A clear acrylic dome closes the nose of an underwater housing. It needs to be held on its seal evenly, without cracking. Quantity: 30 a year.

Measured from the face that the dome's rim lies on:

- The dome is 88 outside. Its rim is 98 across and 4 thick, and lies on an O-ring.
- The face belongs to a collar 114.3 in diameter, with six M3 threads, 7 deep, on a 106 circle.
- Two stops on the robot's frame stand 9 in front of the face, at the collar's edge, each about midway between the lowest thread and the next, so that screw heads pass beside them. When the tether jerks, the housing leans on them through this part with about 220 N.
- Sea water. The dome is changed on site when scratched.

All the clamping force should go into the rim and none be lost on the collar. So the underside has a recess, 98.6 across, whose floor bears on the 4 mm rim, while the outer land stays 0.4 off the collar. The screws then pull the dome down until its rim lies flat.

Nothing but the acrylic stops them after that, and the ring alone doesn't guard the dome against a heavy hand. At 1 N m, usual for M3, each screw pulls with about 1 / (0.2 × 0.003) = 1.7 kN. Six press the rim with 10 kN: nearly 8 MPa on average, and far more at its outer edge, where the ring tilts. That can crack it. So the screws are tightened crosswise to 0.3 N m and no more. The drawing and the dome's spare kit say so, and the kit holds a driver preset to that torque, since the dome is changed on site. At 0.3 N m the six give 3 kN, a little over 2 MPa on average, and the O-ring needs only about 1 kN to close.

It is turned from 6061 tube and anodised, with six 3.4 holes drilled on the 106 circle.

The bore is 89, which leaves 0.5 round the dome and a lip 4.5 wide on the rim. The lip is 4 thick. The land outside the recess is 7.8 wide, with 2 mm of metal on the inner side of each screw hole.

The front face lies at 8, 1 mm short of the stops. In a jerk the 220 N passes through the lip into the rim, over about 1,300 mm²: under 0.2 MPa on average. It enters at one side, so the peak is several times higher, still low for acrylic. The outer edge is chamfered 0.5.

The model, in FreeCAD:

```python
"""Dome ring."""

import math
import FreeCAD as App
import Part
from FreeCAD import Vector

CLEAR = {3: 3.4, 4: 4.5, 5: 5.5, 8: 9, 10: 10.2}  # clearance holes
LEAD_IN = 0.5
TUBE_D = 114.3
DOME_RIM = (98, 4)
DOME_RING_T = 8
DOME_RING_BORE = 89
DOME_SCREW_R = 53
DOME_SCREWS = 6  # tightened crosswise to 0.3 N m and no more: only the acrylic rim stops them
DOME_RECESS, DOME_RING_GAP = 98.6, 0.4  # the ring bears on the dome's rim, not on the flange


def ring(radius, count, start=0, centre=(0, 0)):
    turns = [math.radians(start + 360 * k / count) for k in range(count)]
    return [(centre[0] + radius * math.cos(a), centre[1] + radius * math.sin(a)) for a in turns]


DOME_HOLES = ring(DOME_SCREW_R, DOME_SCREWS, 30)

bore, rim, recess = DOME_RING_BORE / 2, TUBE_D / 2, DOME_RECESS / 2
clamp = Part.makeCylinder(rim, DOME_RING_T - LEAD_IN - DOME_RING_GAP, Vector(0, 0, DOME_RING_GAP))
clamp = clamp.fuse(Part.makeCone(rim, rim - LEAD_IN, LEAD_IN, Vector(0, 0, DOME_RING_T - LEAD_IN)))
clamp = clamp.cut(Part.makeCylinder(bore, DOME_RING_T + 2, Vector(0, 0, -1)))
clamp = clamp.cut(Part.makeCylinder(recess, DOME_RIM[1] + 1, Vector(0, 0, -1)))
for x, y in DOME_HOLES:
    clamp = clamp.cut(Part.makeCylinder(CLEAR[3] / 2, DOME_RING_T + 2, Vector(x, y, -1)))

result = clamp.removeSplitter()
Part.show(result)
```
